- Two of these face each other across a nest and centre a pair of cosmetic compacts, laid in by hand.
- Datum: top of the nest's base, midway between the cups; x toward this jaw, z up.
- Cups: 68 mm across, axes at x 0, y ±56. Their wider rims begin at z 20. They may arrive 3 mm off centre, and are later lifted straight up.
- Base: ribs 11.8 wide and 5 high at y ±103, ending at x 44; an M6 thread at x 31, y 0.
- The jaw must shift 4 mm each way along x to suit the cup, then lock.
- Room, travel included: x to 57, y ±117, z to 15; within x ±15, gripper fingers come down to z 15.5.
- It must not scratch the compacts. Foundation spills on it, and it is washed.
- 640 a year, with no money for moulds.

Milled acetal suits this jaw: it is kind to glossy cups, slides on the ribs without grease and washes clean. Even 640 a year must do without a mould, so the shape is a plain 34 × 230 × 14 bar that a cutter reaches from two sides.

- **Seats 68.4 mm across:** 0.2 mm of play a side lets the cup rise freely. Each seat wraps about 116° of the cup, so two facing jaws hold it in both directions.
- **Bevel, 5 mm high at 30°:** it widens the mouth by 2.9 mm a side. With the play, a cup 3 mm off centre still drops in. Below it, 9 mm of upright wall remains.
- **Grooves 12 wide, 5.3 deep** run on the ribs.
- **Slot 14 × 6.6:** it gives an M6 screw the 4 mm each way.
- **Pocket 7.6 deep:** washer (1.6) and cap head (6) end level with the top.

The jaw is symmetrical about its middle, so one piece serves both sides of the nest.

The model, in build123d:

```python
"""Nest jaw. Slides on the base's ribs to suit the cup, and is locked by one screw in its slot. A bevel leads the cup in."""

import math
from build123d import *

UP = (0, 0, 1)
CUT = Mode.SUBTRACT
CLEARANCE = {3: 3.4, 4: 4.5, 5: 5.5, 6: 6.6, 8: 9, 10: 11, 12: 13.5}


def grid(xs, ys, z=0):
    return [(x, y, z) for x in xs for y in ys]


def pair(size):
    return (-size / 2, size / 2)


LANES = pair(112)
NEST_L = 230
NEST_W = 104
NEST_RIBS, RIB_W, RIB_H = pair(206), 12, 5
JAW_W, JAW_T, JAW_FLOOR, JAW_SCREW = 34, 14, 6.4, 31
JAW_PLAY, JAW_LEAD, JAW_LEAD_ANGLE = 0.4, 5, 30
CUP_D = 68


def span(size):
    return sorted(size) if isinstance(size, tuple) else pair(size)


def outline(corners, plane=Plane.XY):
    """A sketch through corners (u, v) or (u, v, radius)."""
    with BuildSketch() as sketch:
        Polygon(*[c[:2] for c in corners], align=None)
        for u, v, radius in (c for c in corners if len(c) > 2 and c[2]):
            fillet(sketch.vertices().sort_by_distance((u, v, 0))[0], radius)
    return plane * sketch.sketch


def prism(corners, depth, plane=Plane.XY, mode=Mode.ADD):
    low, high = span(depth)
    extrude(outline(corners, plane.offset(low)), high - low, dir=plane.z_dir, mode=mode)


def block(x, y, z, r=0, mode=Mode.ADD, plane=Plane.XY):
    """A box; each size is a width about zero or a (from, to) pair, r rounds the upright edges."""
    (x0, x1), (y0, y1) = span(x), span(y)
    prism([(x0, y0, r), (x1, y0, r), (x1, y1, r), (x0, y1, r)], z, plane, mode)


def facing(point, way):
    return Plane(origin=point, z_dir=way).location


def rounds(d, points, way, length, mode=Mode.ADD):
    with Locations(*[facing(p, way) for p in points]):
        Cylinder(d / 2, length, align=(Align.CENTER, Align.CENTER, Align.MIN), mode=mode)


def holes(d, points, way, depth):
    rounds(d, points, way, depth, CUT)


def slots(length, width, points, depth, angle=0, plane=Plane.XY, mode=CUT):
    low, high = span(depth)
    with BuildSketch(plane.offset(low)) as sketch:
        with Locations(*[p[:2] for p in points]):
            SlotOverall(length, width, rotation=angle)
    extrude(sketch.sketch, high - low, dir=plane.z_dir, mode=mode)


bevelled = True

seat = (CUP_D + JAW_PLAY) / 2
with BuildPart() as part:
    block((NEST_W / 2 - JAW_W, NEST_W / 2), NEST_L, (0, JAW_T), 2)
    holes(2 * seat, grid([0], LANES), UP, JAW_T)
    if bevelled:
        with Locations(*grid([0], LANES, JAW_T - JAW_LEAD / 2)):
            Cone(seat, seat + JAW_LEAD * math.tan(math.radians(JAW_LEAD_ANGLE)), JAW_LEAD, mode=CUT)
    for y in NEST_RIBS:
        block(NEST_W - 8, RIB_W, (0, RIB_H + 0.3), 3, CUT, Plane((0, y, 0)))
    slots(14, CLEARANCE[6], [(JAW_SCREW, 0)], (0, JAW_T))
    slots(20, 12.5, [(JAW_SCREW, 0)], (JAW_FLOOR, JAW_T))

result = part.part
```
